Under a quadcopter's belly this part shuts the battery bay, opens 90° by hand and carries the camera; battery and camera together weigh 20 g and load it with about 1 N in a hard landing. With the origin at the craft's centre on the seam and y to the nose, the belly lies at z = -13.5 and is 0.9 mm thick, and the bay is 26 mm wide from y = -31 to 26.8 with a catch edge at its rear; its roof lies at z = -4.5, but over the rear 6 mm a gap 9 mm wide is open for a latch up to the seam. A 1.5 mm hinge pin runs across at y = 31, z = -15.6 in two lugs 2.5 mm wide at x = ±6.75; the camera's case seats at z = -19.8 on two 1.4 x 6 mm screws from below at (±5, 9), and landing gear begins 15 mm either side of the centreline. The battery needs air, and 100,000 are needed a year.

A door that works without tools needs a hinge and a spring, and moulded ABS gives the hinge's knuckles and the spring in one piece.

The plate is 1.2 mm thick and laps the bay by 1.2 mm on each side, which makes it 28.4 mm wide and keeps it clear of the landing gear. Three 19 x 8.6 mm openings air the battery. They weaken the plate, so two ribs 2.5 mm deep run along its sides and carry the load from hinge to latch.

The latch is a U-shaped bow 8 mm wide that stands up inside the bay and 2 mm through the gap in its roof. A straight tongue of the plate's thickness would be too short to spring far; the bow gives it length. Its 0.75 mm barb hooks over the belly's inner face, and a thumb tab hangs below.

Two knuckles with 1.7 mm holes turn on the pin between the lugs, and their heels meet the belly at 90°. Two 3.2 mm posts with 1.1 mm pilots reach down to the camera's case.

The model, in build123d:

```python
"""Battery door."""

import math
from build123d import *

WALL = 0.9
DRAFT = 1.0
SHUT_DRAFT = 3.5
BELLY = -13.5  # flat underside
PILOT_D = 1.1
BOSS_D = 3.2
BAY_W = 26
BAY_Y = (-31, 26.8)
DOOR_T, DOOR_LAP = 1.2, 1.2
DOOR_VENT, DOOR_VENTS, DOOR_RIB = (19, 8.6, 1.5), [-10, 0.2, 18], (54, 1.1, 2.5)
HINGE_Y = 31
HINGE_Z = -15.6
HINGE_PIN_D = 1.5
HINGE_PIN_L = 16
LUG_W = 2.5
KNUCKLE_W = 4.5
LUG_X = (HINGE_PIN_L - LUG_W) / 2
LATCH_W = 8
LATCH_T = 1.6
LATCH_TOP = -2.5
LATCH_BARB = 0.75
LATCH_ROOT = BAY_Y[0] + 2.3 + LATCH_T  # inner face of the leg that stands on the door
CAMERA_Y = 7
CAMERA_Z = -21.3
CAMERA_BOARD_T = 0.8
CAMERA_SCREWS = [(-5, 2), (5, 2)]
CAMERA_WALL = 1.1
CAMERA_SEAT = CAMERA_BOARD_T / 2 + CAMERA_WALL


def peg(d, tip, root, draft=DRAFT):
    """A boss, pin or cored hole along z: d across at its tip, growing toward its root."""
    return Solid.make_cone(d / 2, d / 2 + abs(root - tip) * math.tan(math.radians(draft)), abs(root - tip), Plane((0, 0, tip), z_dir=(0, 0, root - tip)))


def rod(d, z0, z1):
    return Solid.make_cylinder(d / 2, abs(z1 - z0), Plane((0, 0, min(z0, z1))))


def drafted(outline, tip, root, edge=0.0, draft=DRAFT):
    """A block along z: outline(0) at its tip, outline(more) toward its root; edge rounds the tip."""
    with BuildPart() as block:
        extrude(Pos(0, 0, root) * outline(abs(root - tip) * math.tan(math.radians(draft))), amount=abs(root - tip), dir=(0, 0, tip - root), taper=draft)
        if edge:
            fillet(block.edges().group_by(Axis.Z)[-1 if tip > root else 0], edge)
    return block.part


def drop(r0, r1, apart):
    """An outline for drafted(): a circle at the origin and one toward -x, joined by tangents."""
    def outline(more):
        a, b, sin = r0 + more, r1 + more, (r0 - r1) / apart
        cos = math.sqrt(1 - sin * sin)
        with BuildSketch() as sketch:
            with BuildLine():
                big = ThreePointArc((-a * sin, -a * cos), (a, 0), (-a * sin, a * cos))
                small = ThreePointArc((-apart - b * sin, b * cos), (-apart - b, 0), (-apart - b * sin, -b * cos))
                Line(big @ 1, small @ 0)
                Line(small @ 1, big @ 0)
            make_face()
        return sketch.sketch
    return outline


def oval(length, width):
    return lambda more: Pos((length - width) / 2, 0) * drop(width / 2, width / 2, length - width)(more)


def either_side(places, x, y=0.0):
    return [place * Pos(way * x, way * y) for place in places for way in (1, -1)]


def latch_outline():
    """The door's U-shaped spring latch seen from the side: thumb tab, barb, bow and root. The barb's face is eased to swing clear."""
    y, root, ledge, top = BAY_Y[0], LATCH_ROOT, BELLY + WALL + 0.1, LATCH_TOP
    return [(y + 0.2, BELLY - 2.8), (y + 0.2 + LATCH_T, BELLY - 2.8), (y + 0.25 + LATCH_T, ledge), (root - 1, top - LATCH_T), (root, top - LATCH_T), (root + 0.2, BELLY - DOOR_T),
            (root + 0.3 + LATCH_T, BELLY - DOOR_T), (root + 0.3 + LATCH_T, BELLY), (root + LATCH_T, top - 0.5), (root + LATCH_T - 0.5, top), (y + 1.9, top), (y + 1.35, top - 0.6), (y + 0.5, ledge + 3.2),
            (y - 0.15 - LATCH_BARB, ledge + 0.6), (y - 0.15 - LATCH_BARB, ledge + 0.25), (y + 0.1, ledge)]


def latch_flanks():
    """The latch's width, with draft each way from the door's face; above it, the mould shuts along these flanks."""
    with BuildPart() as block:
        with BuildSketch(Plane.XZ):
            top = LATCH_TOP + 0.5
            half = [(LATCH_W / 2 - 0.05, BELLY - 3), (LATCH_W / 2, BELLY), (LATCH_W / 2 - (top - BELLY) * math.tan(math.radians(SHUT_DRAFT)), top)]
            Polygon(*half, *[(-x, z) for x, z in half[::-1]], align=None)
        extrude(amount=50, both=True)
    return block.part


axis_gap = BELLY - HINGE_Z
with BuildPart() as latch:
    with BuildSketch(Plane.YZ):
        Polygon(*latch_outline(), align=None)
    extrude(amount=LATCH_W, both=True)
    add(latch_flanks(), mode=Mode.INTERSECT)
with BuildPart() as door:
    with BuildSketch(Plane.XY.offset(BELLY)):
        with Locations((0, sum(BAY_Y) / 2)):
            RectangleRounded(BAY_W + 2 * DOOR_LAP, BAY_Y[1] - BAY_Y[0] + 2 * DOOR_LAP, 2)
        with Locations(*[(0, y) for y in DOOR_VENTS]):
            RectangleRounded(*DOOR_VENT, mode=Mode.SUBTRACT)  # they air the cell, above the camera
    extrude(amount=-DOOR_T)
    chamfer(door.faces().sort_by(Axis.Z)[0].outer_wire().edges(), 0.4)
    with Locations((0, BAY_Y[0], BELLY)):
        Box(LATCH_W + 2, 2 * (LATCH_ROOT + 0.2 - BAY_Y[0]), 4, mode=Mode.SUBTRACT)
    add(latch.part)
    with Locations(*either_side([Pos(0, sum(BAY_Y) / 2)], BAY_W / 2 - 1)):  # two ribs carry cell and camera from hinge to latch
        add(drafted(oval(*DOOR_RIB[:2]), BELLY - DOOR_T - DOOR_RIB[2], BELLY - DOOR_T).rotate(Axis.Z, 90))
    for x in (LUG_X - LUG_W / 2 - 0.25 - KNUCKLE_W, -LUG_X + LUG_W / 2 + 0.25):  # knuckles; their heels meet the belly when the door is open
        with BuildSketch(Plane.YZ.offset(x)) as knuckle:
            with Locations((HINGE_Y, HINGE_Z)):
                Polygon((-4.8, axis_gap - 0.1), (-4.8, axis_gap - DOOR_T), (-2, -1.4), (0.5, -2.8), (axis_gap, -2.8), (axis_gap, axis_gap - 0.1), align=None)
            fillet(knuckle.vertices().group_by(Axis.Y)[-1].sort_by(Axis.X)[-1], axis_gap + 0.2)
            with Locations((HINGE_Y, HINGE_Z)):
                Circle(HINGE_PIN_D / 2 + 0.1, mode=Mode.SUBTRACT)
        extrude(amount=KNUCKLE_W)
    with Locations(*[(x, y + CAMERA_Y) for x, y in CAMERA_SCREWS]):
        add(peg(BOSS_D, CAMERA_Z + CAMERA_SEAT, BELLY - DOOR_T))
        add(rod(PILOT_D, CAMERA_Z + CAMERA_SEAT, BELLY - DOOR_T - 0.3), mode=Mode.SUBTRACT)

result = door.part
```
